Please draw the side wall that closes a robot's rear bay; both sides take the same wall, so 20 a year. Heights are from the floor, x from the robot's middle to the rear.

It screws with M4 to the edge of the floor plate (x = 185, height 85) and to a post (x = 382.5, heights 151 and 391). It starts behind a bulkhead whose face is at x = 164.5, ends flush with the rear at x = 397, and stays below a plate at height 452.

A beam 80 mm wide and 25 mm deep passes through it, from x = 270 to 350 and from height 417 to 442. It rocks ±1.6° about the robot's centre line, 103 mm from the wall's outer face. The wall must come off to the rear with the beam in place. It carries nothing but knocks and is wiped down.

The beam decides the shape. A closed window round it would trap the wall, so I cut a notch that is open at the top, 92 mm wide and down to height 411. That leaves 6 mm at the sides and below. At the wall the beam moves 103 × sin 1.6° = 2.9 mm, so 3 mm remain.

With its three screws out, the wall drops about 40 mm, its upper corners pass under the beam, and it slides off the rear. Its lower edge, at 78 mm, still clears the floor by 38 mm.

It is flat 5052 sheet, laser-cut and powder coated. The upper front corner has no screw, so I take 3 mm; 2 mm sheet would be 3.4 times as soft. The 4.8 mm holes give the M4 screws some play.

CAD program (FreeCAD, mm):

```python
"""Tail wall. Notched for the rocker: with its screws out, it drops clear of the beam and slides off the rear.
Drawn lying: y is the height from the floor, and z the wall's thickness"""

import FreeCAD as App
import Part
from FreeCAD import Vector

REAR = 397
DECK_Z, DECK_T = 470, 6
FRAME_T = 12
FRAME_Z = DECK_Z - DECK_T - FRAME_T
FLOOR_Z, FLOOR_T = 80, 10
FLOOR_TOP = FLOOR_Z + FLOOR_T
WALL_T = 3
SHEET_T = 2
POST = 25
BAY_POST_X = 150
BAY = BAY_POST_X + POST / 2
POST_H = FRAME_Z - FLOOR_TOP
POST_Z = FLOOR_TOP + POST_H / 2
SIDE_SCREW = 120
WALL_SCREW_X = (-380, -185, 185)
GAP = 1
TAIL_X = REAR - SHEET_T
TAIL_POST_X = TAIL_X - POST / 2
WHEEL_X = 328
PILLAR_W = 80
PILLAR_X = 18
ROCKER_X = WHEEL_X - PILLAR_X
ROCKER_T = 25
ROCKER_GAP = 10
ROCKER_Z = FRAME_Z - ROCKER_GAP - ROCKER_T / 2
ROCKER_ROOM = 6
SHEET_HOLE = {3: 3.6, 4: 4.8, 5: 6.6}  # clearance in cut, folded and welded sheet


def outline(points):
    """A face through square corners (u, v, radius), each rounded."""
    arcs = []
    for i, (u, v, radius) in enumerate(points):
        corner = Vector(u, v, 0)
        back = (Vector(*points[i - 1][:2], 0) - corner).normalize() * radius
        ahead = (Vector(*points[(i + 1) % len(points)][:2], 0) - corner).normalize() * radius
        middle = corner + (back + ahead) * (1 - 0.5 ** 0.5)
        arcs.append((corner + back, middle, corner + ahead))
    edges = []
    for i, arc in enumerate(arcs):
        edges.append(Part.Arc(*arc).toShape())
        edges.append(Part.LineSegment(arc[2], arcs[(i + 1) % len(arcs)][0]).toShape())
    return Part.Face(Part.Wire(edges))


def box_corners(x0, x1, y0, y1, radius):
    return [(x0, y0, radius), (x1, y0, radius), (x1, y1, radius), (x0, y1, radius)]


FLOOR_MID = FLOOR_Z + FLOOR_T / 2
TAIL_WALL_SCREWS = [(WALL_SCREW_X[2], FLOOR_MID)] + [(TAIL_POST_X, POST_Z + z) for z in (-SIDE_SCREW, SIDE_SCREW)]


def panel(corners, thickness, holes):
    """A flat panel with round holes, given as {diameter: centres}."""
    sheet = outline(corners).extrude(Vector(0, 0, thickness))
    for d, centres in holes.items():
        sheet = sheet.cut([Part.makeCylinder(d / 2, thickness + 2, Vector(x, y, -1)) for x, y in centres])
    return sheet


corners = box_corners(BAY + SHEET_T + GAP, REAR, FLOOR_Z - 2, FRAME_Z - GAP, 2)
half, low, high = PILLAR_W / 2 + ROCKER_ROOM, ROCKER_Z - ROCKER_T / 2 - ROCKER_ROOM, FRAME_Z - GAP
notch = [(ROCKER_X + half, high, 2), (ROCKER_X + half, low, 3), (ROCKER_X - half, low, 3), (ROCKER_X - half, high, 2)]
wall = panel(corners[:3] + notch + corners[3:], WALL_T, {SHEET_HOLE[4]: TAIL_WALL_SCREWS})

result = wall
Part.show(result)
```
